- Job: one of two cross members in a medical cart's frame that carry the guide plate of a vertical lift.
- Datum: the member's middle, at its top face.
- It spans between two side members whose facing sides are 550 mm apart, and joins them permanently.
- The guide plate, 15 mm thick, lies on the top face. Its M6 screws come from above at -220, 0 and +220 mm along the member, on its centre line. There is no access from below once the lift is in.
- The two members lie 160 mm apart. A tilting moment of 350 N m on the lift therefore presses or pulls each with 2.2 kN.
- A guide bush passes 50 mm to one side of the centre line.
- Indoors, inside a closed cart.
- 60 a year.

The member is a short beam with threads that must be reached from one side only. I saw it from 30 × 30 × 3 mm square tube in S235, 550 mm long, so that it welds between the side members.

A 3 mm wall is too thin for a lasting M6 thread. Three 9 mm holes in the top wall, at 55, 275 and 495 mm from one end, take M6 rivet nuts. Each hole has a small countersink, so the nut's head lies flush and the guide plate sits on the tube itself.

The worst case puts all 2.2 kN at the middle, with the ends free to turn: 2,200 × 550 / 4 = 300 N m. At the middle nut hole the section modulus is about 2,000 mm³, which gives 150 MPa against a yield of 235 MPa. The real load is spread by the plate. The tube's half width of 15 mm leaves 35 mm to the bush.

The model, in CadQuery:

```python
"""Lift rail. Drawn along z from one end, with the origin on the tube's axis; the top face looks toward +x, so the brief's datum is at x = 15, z = 275."""

import cadquery as cq

RIVET_NUT = {6: (9, 14.5, 6.5)}  # hole, length, threaded length
LEAD_IN = 0.5  # chamfer of turned edges, bores and spigots


class TUBE:
    side = 30
    wall = 3
    radius = 3


class FRAME:
    y = 290


class GUIDE_PLATE:
    screws_y = (-220, 0, 220)


CROSS_LENGTH = 2 * FRAME.y - TUBE.side


def frame_tube(length):
    """Square tube along z."""
    bore = TUBE.side - 2 * TUBE.wall
    return (
        cq.Workplane("XY")
        .rect(TUBE.side, TUBE.side)
        .extrude(length)
        .edges("|Z")
        .fillet(TUBE.radius)
        .cut(cq.Workplane("XY").rect(bore, bore).extrude(length))
    )


def make_lift_rail():
    d = RIVET_NUT[6][0]
    top = cq.Workplane("YZ", origin=(TUBE.side / 2, 0, CROSS_LENGTH / 2))
    return (
        frame_tube(CROSS_LENGTH)
        .copyWorkplane(top)
        .pushPoints([(0, y) for y in GUIDE_PLATE.screws_y])
        .cskHole(d, d + 2 * LEAD_IN, 90, depth=TUBE.wall)
    )


result = make_lift_rail()
```
